- Closes the end of a granulator's rotor and keeps plastic dust from the bearing behind it.
- Datum: the plane of the chamber's end wall, outward positive, on the rotor axis.
- Sits on a 130 mm shaft and turns with it at 474 rpm.
- The knives stand 2 degrees askew: their ends stop at -3.6 mm at the cutting edge, but reach -0.8 mm at the back corner. They cut at radius 210.
- A fixed wear ring of 428 mm bore surrounds it from 0.5 to 22 mm.
- The fixed bearing housing's face lies at 22 mm. A ring-shaped ridge on it, from radius 152 to 160, reaches inward to 16 mm.
- Nothing may touch in running, but the way for dust should be narrow and crooked.
- 80 a year.

Dust is stopped by narrow gaps, not by contact. The disc is 426 mm across, which leaves 1 mm to the wear ring all round and stands 3 mm above the knives' circle, so cut pieces are not pushed straight into the gap.

At 20 mm thick it ends 2 mm short of the housing. A groove in its outer face, from radius 150 to 162 and 6 mm deep, takes the housing's ridge with 2 mm of play on every side. What gets past the rim must turn round that ridge before it nears the bearing.

It is a blank cut from S355 plate, which welds to the shaft, and turned on bore, rim and groove, because the rim gap depends on their running true. The bore is 130.1 mm, so the disc slides on.

The model, in CadQuery:

```python
"""End disc."""

import cadquery as cq

DISC_D, DISC_T = 426, 20
MAZE_R, MAZE_DEEP = (150, 162), 6
SHAFT_D = 130
STAR_BORE = SHAFT_D + 0.1

disc = cq.Workplane("XY").circle(DISC_D / 2).circle(STAR_BORE / 2).extrude(DISC_T)

# labyrinth
maze = (
    cq.Workplane("XY", origin=(0, 0, DISC_T - MAZE_DEEP))
    .circle(MAZE_R[1])
    .circle(MAZE_R[0])
    .extrude(MAZE_DEEP)
)

result = disc.cut(maze)
```
